Damper valve discs bend away from their ports until a hard washer catches them. This small piece lies between the last disc and that washer and sets how far they can bend.

- The discs are clamped against a central land 14.85 mm across. The last one is 18 mm across.
- The catching washer is flat, 24 mm across, with an 8.4 mm hole.
- Everything sits on an 8 mm plain shank.
- The gap between disc and washer must be 0.10 mm, within 0.01.
- The clamping force is about 12 kN. It must not bend the discs when the valve is shut.
- It runs in oil up to 100 °C.
- Each strut has two such valves, so 40,000 a year.

The gap is simply this piece's thickness, so it is stamped from hardened spring-steel strip, which can be bought rolled to 0.1 mm. No machining of the faces is needed; tumbling removes the burr that would otherwise add to the gap.

At 12 mm across, it lies wholly inside the 14.85 mm land. The clamping force therefore passes straight through the discs and doesn't bend them. The last disc keeps a free rim 3 mm wide that can bend until the washer stops it.

The 8.1 mm hole centres the shim on the shank. It meets the washer over 58 mm², so 12 kN gives about 210 MPa, far too little to thin hardened strip.

The part in CadQuery (millimetres):

```python
"""Shim."""

import cadquery as cq

PIN_M = 8
VALVE_HOLE = PIN_M + 0.1
SHIM_D = 12
SHIM_T = 0.1

result = (
    cq.Workplane("XY")
    .circle(SHIM_D / 2)
    .circle(VALVE_HOLE / 2)
    .extrude(SHIM_T)
)
```
